- To empty a microplate magazine on the bench, a worker puts one of these to each long side of its foot. It pulls a steel catch open and keeps it open while the magazine is lifted away.
- Heights are from the bench, distances from the foot's middle.
- The foot's face is 114 mm wide. The catch fills a bay 90.8 mm wide in its middle and hinges 3.8 mm up.
- At 10 mm up, the catch's back lies 0.6 mm behind the face when closed. Open, it stands 0.7 mm proud, flat and upright from 8 to 15 mm up. A spring and its weight close it with 4.6 N mm. The plates add nothing to that, as the magazine is stood over a spare plate, which lifts the stack off the catches.
- On one side of the magazine a 3 mm pin stands 3.5 mm out of the face, 47.9 mm from the middle and 9.5 mm up.
- Between uses it is kept on the product's upright steel wall, without tools.
- 400 a year.

Magnets can do both jobs, opening the catch and parking the clamp, if they reach both faces. Two discs, 8 × 5 mm, therefore fill through holes in a web that is 5 mm thick. The back sticks to the steel wall, the front pulls the catch.

The body is aluminium, so that it does not short the magnets' field. It is a piece of bar, 114 × 20 × 6 mm, sawn, milled and anodised. A recess 1 mm deep and 94.8 mm long leaves an end pad at each side that bears on the foot. The catch swings into the recess and stops 0.3 mm short of the magnets. They must start it across 1.6 mm with 4.6 / 6.2 = 0.74 N.

Standing on the bench, the clamp has its centreline 10 mm up, and the pin is at 9.5. A 6 mm hole takes in that difference. There is one at each end, so the clamp fits either way up.

CAD program (build123d, mm):

```python
"""Release clamp, drawn lying on its back: x runs along the foot from its middle, y runs up from 10 mm above the bench,
and z = 0 is the foot's face. Its ends bear on the foot, and the catch swings into the gap between them."""

from build123d import *

BLOCK_X = 57
CATCH_X = 45
BAY_X = CATCH_X + 0.4
KEY = (-47.9, 4.5)              # the pin; its height counts from 5 mm above the bench, and is not used here
RELEASE, RELEASE_GAP, RELEASE_MAGNETS, DISC = (2 * BLOCK_X, 20, 6), 1, [(-10, 0), (10, 0)], (8, 5)
RELEASE_KEY_HOLE = 6
FACING = {"+z": Rot(0, 0, 0), "-z": Rot(180, 0, 0), "-y": Rot(90, 0, 0), "+y": Rot(-90, 0, 0), "+x": Rot(0, 90, 0), "-x": Rot(0, -90, 0)}
CUT = Mode.SUBTRACT


def spots(points, level=0, out="+z"):
    """Places on the face that looks toward `out` at that level; the points give the other two axes."""
    k = "xyz".index(out[1])
    return [Pos(*p[:k], level, *p[k:]) * FACING[out] for p in points]


def row(xs, y=0):
    return [(x, y) for x in xs]


def both(size):
    return -size, size


def block(x, y, z, mode=Mode.ADD):
    with Locations((sum(x) / 2, sum(y) / 2, sum(z) / 2)):
        Box(abs(x[1] - x[0]), abs(y[1] - y[0]), abs(z[1] - z[0]), mode=mode)


def drill(places, d, depth):
    with Locations(*places):
        Cylinder(d / 2, depth, align=(Align.CENTER, Align.CENTER, Align.MAX), mode=CUT)


length, width, high = RELEASE
with BuildPart() as clamp:
    block(both(length / 2), both(width / 2), (-high, 0))
    block(both(BAY_X + 2), both(width / 2), (-RELEASE_GAP, 0), CUT)
    drill(spots(RELEASE_MAGNETS, -RELEASE_GAP), DISC[0] + 0.1, DISC[1])
    drill(spots(row(both(KEY[0]))), RELEASE_KEY_HOLE, high)         # it goes over the key pin, either way up

result = clamp.part
```
